Positions are ahead of the pivot axis; heights are from the wooden base's face.

- Job: carry a mini stapler's pivot, guide its magazine and bend the staple's legs.
- Base: flat face 17 mm wide, from 57 ahead to 9 behind. Screws of 2 mm, heads 4.4, at 38.8, 12.2 and 3.0. A 5.4 mm coil spring surrounds the middle head.
- Pivot: 2 mm pin, 8.5 high.
- Magazine: 9.6 inside its walls. Its 0.6 mm floor has its top 3.4 below the pivot. It swings from 4.5° nose up, where this part stops it, to 3.3° nose down on the anvil. The floor is 6.02 wide from 15.5 to 7.7 ahead and from 5.1 ahead to 1.4 behind, with a full-width bar between.
- A cover, 8.4 inside, surrounds the pivot end.
- Staple: 9.4 wide, driven at 45.8 with 120 N through up to 1 mm of paper, up to 0.5 off centre.
- Opening lifts the magazine with 6 N, 46 ahead. The stapler's top then swings on until its rear end stops against the base's; pushing it further with 20 N levers the pivot up.
- 200,000 a year, indoors.

One piece must be both guide and anvil, so I press it from 0.8 mm DC01 steel. It is blanked, formed and coined, then case-hardened against the scraping legs and nickel plated.

- **Guide:** the body narrows to 7.8 mm outside and 6.2 inside. That leaves the magazine's floor 0.09 a side, at the posts and at the ears.
- **Stop:** each post carries a beak, 1.4 long, over the magazine's bar. Opening loads the pair with 6 x 46/7.7 = 36 N.
- **Anvil:** it stands 1.1 proud, so its face is 1.9 high, where the nose lands. Its walls slope, which suits pressing. The pockets end 5.6 from the centre; a leg's outside is at 4.7, so 0.9 of side error is allowed. Their 30° outer ends turn the legs inward.
- **Flanks:** they are only 2.1 high at 27 ahead and 2.7 at the posts, which keeps them clear of clamped paper.

The part in CadQuery (millimetres):

```python
"""Base plate. Its flanks rise inside the magazine to the pivot; a beak over each window stops the magazine's bar."""

from math import atan, cos, radians, sin, tan
import cadquery as cq

MAG_TILT = 4.5
JAW = 7.8
SCREW_HOLE = 2.2
BASE_SCREWS = (-38.8, -12.2, -3)  # the last holds the ears down when the top is pushed against its stop
PIN_HOLE = 2.1
MAG_T = 0.6
EXIT = 0.65
MAG_BOTTOM = -4
NOSE = -47
FLOOR = MAG_BOTTOM + MAG_T
FLOOR_FRONT = NOSE + MAG_T + EXIT
BAR_FRONT = -7.7
PLATE_T, PLATE_R, PIVOT_H, EAR_R = 0.8, 0.6, 8.5, 2.6
PLATE_FRONT, PLATE_HALF, PLATE_CORNER, PLATE_REAR = -50.8, 8.4, 3.8, 1
FLANK_FRONT, FLANK_HALF, WAIST_X, WAIST_HALF = -35, 6.4, -19, 3.9
FLARE = 2 * atan((FLANK_HALF - WAIST_HALF) / (WAIST_X - FLANK_FRONT))
PLATE_NOSE = [(FLANK_FRONT, FLANK_HALF, 0), (-43, PLATE_HALF, 10), (PLATE_FRONT, PLATE_HALF, PLATE_CORNER)]  # seen from above
FLANK_H, SILL_H, POST_X, POST_H = 2.1, 2.7, -13, 7  # the flanks stay under ten sheets that the nose clamps
WINDOW_FRONT, WINDOW_REAR, BEAK_X, BEAK_PLAY = -8.4, -4, -7, 0.04
BEAK_H = PIVOT_H + BEAK_PLAY - BAR_FRONT * sin(radians(MAG_TILT)) + FLOOR * cos(radians(MAG_TILT))  # limits the paper gap
FLANK = [(FLANK_FRONT, 1.5, 0), (-27, FLANK_H, 20), (POST_X, SILL_H, 2), (POST_X, POST_H, 1), (BEAK_X, POST_H, 0.4), (BEAK_X, BEAK_H, 0.3),
         (WINDOW_FRONT, BEAK_H, 0.2), (WINDOW_FRONT, SILL_H, 0.4), (WINDOW_REAR, SILL_H, 0.4), (WINDOW_REAR, PIVOT_H + EAR_R, 3.5),
         (EAR_R, PIVOT_H + EAR_R, 2.5), (EAR_R, PIVOT_H - 1.5, 2), (PLATE_REAR, PIVOT_H - 3, 1)]
ANVIL_W, ANVIL_L, ANVIL_H, ANVIL_CORNER, ANVIL_SLOPE, ANVIL_R = 6.2, 14, 1.1, 2.6, 40, 0.4
DISH_L, DISH_W, DISH_DEPTH = 10.2, 2.6, 0.25
CLINCH_HALF, CLINCH_SLOPE, CLINCH_DEPTH, CLINCH_R, RIDGE_DEPTH = 5.6, 30, 0.9, 1.2, 0.3  # a pocket for each leg of a No. 10 staple
ANVIL_X = (FLOOR_FRONT - EXIT / 2) * cos(radians(JAW - MAG_TILT)) - MAG_BOTTOM * sin(radians(JAW - MAG_TILT))


def profile(corners, plane="XZ"):
    """A polygon with rounded corners. The first corner is sharp."""
    outline = cq.Workplane(plane).moveTo(*corners[0][:2])
    for before, (x, y, r), after in zip(corners, corners[1:], corners[2:] + corners[:1]):
        if r == 0:
            outline = outline.lineTo(x, y)
            continue
        corner = cq.Vector(x, y)
        back = (cq.Vector(*before[:2]) - corner).normalized()
        ahead = (cq.Vector(*after[:2]) - corner).normalized()
        half_angle = back.getAngle(ahead) / 2
        start = corner + back * (r / tan(half_angle))
        middle = corner + (back + ahead).normalized() * (r / sin(half_angle) - r)
        end = corner + ahead * (r / tan(half_angle))
        outline = outline.lineTo(start.x, start.y).threePointArc((middle.x, middle.y), (end.x, end.y))
    return outline.close()


def trough(inset):
    """The waisted body of the base plate: its outside, or its inside at an inset of one thickness."""
    return (
        cq.Workplane("XY", origin=(0, 0, inset))
        .moveTo(EAR_R, 0)
        .lineTo(EAR_R, WAIST_HALF - inset)
        .lineTo(WAIST_X, WAIST_HALF - inset)
        .tangentArcPoint((FLANK_FRONT, FLANK_HALF - inset / cos(FLARE)), relative=False)
        .lineTo(FLANK_FRONT, 0)
        .mirrorX()
        .extrude(PIVOT_H + EAR_R - inset)
        .faces("<Z")
        .edges("not |Y")
        .fillet(PLATE_R + PLATE_T - inset)
    )


def pockets(inset):
    """A shallow dish, and in it a pocket for each leg: a steep outer end turns the leg inward, and the floor leads its tip back up to the paper."""
    face, ramp, dish_r = PLATE_T + ANVIL_H, tan(radians(CLINCH_SLOPE)), (DISH_W**2 / 4 + DISH_DEPTH**2) / (2 * DISH_DEPTH)
    lift = CLINCH_DEPTH / 2  # of the pockets' axis over the anvil's face

    r, y = dish_r + inset, (DISH_L - DISH_W) / 2
    bulge = r * sin(radians(45))
    dish = (
        cq.Workplane("XY")
        .moveTo(0, -y - r)
        .threePointArc((bulge, -y - bulge), (r, -y))
        .lineTo(r, y)
        .threePointArc((bulge, y + bulge), (0, y + r))
        .close()
        .revolve(360, (0, 0, 0), (0, 1, 0))
        .translate((ANVIL_X, 0, face - DISH_DEPTH + dish_r))
    )

    rise = (CLINCH_DEPTH - RIDGE_DEPTH) / (CLINCH_HALF - CLINCH_DEPTH / ramp)  # of the floor toward the ridge
    tip = CLINCH_HALF + lift / ramp + inset / sin(radians(CLINCH_SLOPE))
    ridge = lift + RIDGE_DEPTH + inset / cos(atan(rise))
    deepest = (ramp * tip - ridge) / (ramp + rise)
    quarter = [(0, tip, 0), (ramp * (tip - deepest), deepest, CLINCH_R + inset), (ridge, 0, 0)]
    half = quarter + [(x, -y, r) for x, y, r in quarter[1::-1]]
    clinch = profile(half, "XY").revolve(360, (0, 0, 0), (0, 1, 0)).translate((ANVIL_X, 0, face + lift))
    return dish, clinch


def anvil(inset):
    """The raised anvil with its two pockets: its upper side, or its underside at an inset of one thickness."""
    shrink = inset * tan(radians(45 - ANVIL_SLOPE / 2))
    level = PLATE_T - inset
    top = cq.Sketch().rect(ANVIL_W - 2 * shrink, ANVIL_L - 2 * shrink).vertices().fillet(ANVIL_CORNER - shrink)
    foot = cq.Sketch().rect(ANVIL_W + 1, ANVIL_L + 1).vertices().fillet(ANVIL_CORNER + 0.5)
    plane = cq.Workplane("XY", origin=(ANVIL_X, 0, level))
    base = plane.placeSketch(foot).extrude(-PLATE_T, combine=False)
    foot_edges = cq.selectors.BoxSelector(
        (ANVIL_X - ANVIL_W / 2 - 0.2, -ANVIL_L / 2 - 0.2, level - 0.1),
        (ANVIL_X + ANVIL_W / 2 + 0.2, ANVIL_L / 2 + 0.2, level + 0.1),
        boundingbox=True,
    )
    dish, clinch = pockets(inset)
    return (
        plane.placeSketch(top)
        .extrude(ANVIL_H, taper=ANVIL_SLOPE)
        .faces(">Z")
        .edges()
        .fillet(ANVIL_R + PLATE_T - inset)
        .union(base)
        .edges(foot_edges)
        .fillet(ANVIL_R + inset)
        .cut(dish)
        .cut(clinch)
    )


flanks = profile([(PLATE_REAR, 0, 0), (FLANK_FRONT, 0, 0), *FLANK]).extrude(PLATE_HALF, both=True)
nose = profile(PLATE_NOSE + [(x, -y, r) for x, y, r in PLATE_NOSE[::-1]], "XY").extrude(PLATE_T)
screw_holes = cq.Workplane("XY").pushPoints([(x, 0) for x in BASE_SCREWS]).circle(SCREW_HOLE / 2).extrude(PLATE_T)
pin_hole = cq.Workplane("XZ", origin=(0, 0, PIVOT_H)).circle(PIN_HOLE / 2).extrude(PLATE_HALF, both=True)

result = (
    trough(0)
    .cut(trough(PLATE_T))
    .intersect(flanks)
    .union(nose)
    .union(anvil(0))
    .cut(anvil(PLATE_T))
    .cut(screw_holes)
    .cut(pin_hole)
)
```
